Two hoses loop over the elbow of a robot arm and must be held clear of it. The bracket stands on a machined pad, 34 × 118 mm, with two M8 threads 92 mm apart; take the point midway between them as the datum. Both hose clamps sit on an upright plane 105 mm out along the line of the threads, and face outward. The clamp for the 80 mm hose is centred 195 mm up and turned 35° from upright, its top to the left as one faces the clamps; its two M6 screws are 110 mm apart. That for the 40 mm hose is 76 mm up and 16 mm to the same side, upright, with screws 70 mm apart. Their feet are 8 mm thick. Allow 150 N in any direction at the large clamp. The hall is hosed down. 1,500 a year.

The pad and the clamp plane stand at right angles, so one strip with a single fold joins them. Laser cutting and folding need no tool of their own.

The strip is S235, 6 mm thick and 88 mm wide. That width leaves 9 mm between the turned clamp's screw holes and the edge. The thickness gives M6 six full turns of thread, so the clamps screw straight into the sheet, without nuts behind. Strength follows: the middle of the large hose lies 195 mm up and 106 mm out from the nearer M8 hole, so the worst pull has a lever of 222 mm. 150 N × 222 mm / 474 mm³ = 70 MPa beside that hole, against a yield point of 235 MPa.

The foot is 165 mm long and the upright 256 mm, which ends 16 mm above the highest screw. The inner bend radius is 8 mm, and the bend starts well beyond the nearer M8 hole, so that screw's head sits on flat metal. Holes for the M8 screws are 9 mm. Powder coat keeps off rust.

The model, in CadQuery:

```python
"""Elbow bracket."""

import math
import cadquery as cq

CLEAR_M8 = 9  # ISO 273
TAP = 6

HOSE_TOOL, HOSE_MOTOR = 80, 40  # outside diameters that the holders grip
HOLDER_SCREW = 15
ELBOW_PAD_SCREWS = [(0, -46), (0, 46)]
THICK, RADIUS = 6, 8
WIDE, BACK, FRONT, HIGH = 88, -60, 105, 256


def feet(x, z, hose, angle=0):
    """The two screws of a hose holder."""
    reach = hose / 2 + HOLDER_SCREW
    dx = reach * math.sin(math.radians(angle))
    dz = reach * math.cos(math.radians(angle))
    return [(x - dx, z - dz), (x + dx, z + dz)]


ELBOW_BRACKET_HOLES = feet(0, 195, HOSE_TOOL, 35) + feet(16, 76, HOSE_MOTOR)

# The bent strip
bracket = (
    cq.Workplane("YZ")
    .polyline([
        (BACK, 0), (FRONT, 0), (FRONT, HIGH),
        (FRONT - THICK, HIGH), (FRONT - THICK, THICK), (BACK, THICK),
    ])
    .close()
    .extrude(WIDE / 2, both=True)
    .edges(cq.selectors.NearestToPointSelector((0, FRONT - THICK, THICK)))
    .fillet(RADIUS)
    .edges(cq.selectors.NearestToPointSelector((0, FRONT, 0)))
    .fillet(RADIUS + THICK)
)

# Holes that the laser cuts
pad_holes = cq.Workplane("XY").pushPoints(ELBOW_PAD_SCREWS).circle(CLEAR_M8 / 2).extrude(THICK)

# Tapped holes through sheet
holder_holes = (
    cq.Workplane("XZ", origin=(0, FRONT, 0))
    .pushPoints(ELBOW_BRACKET_HOLES)
    .circle(TAP / 2)
    .extrude(THICK)
)

result = bracket.cut(pad_holes).cut(holder_holes)
```
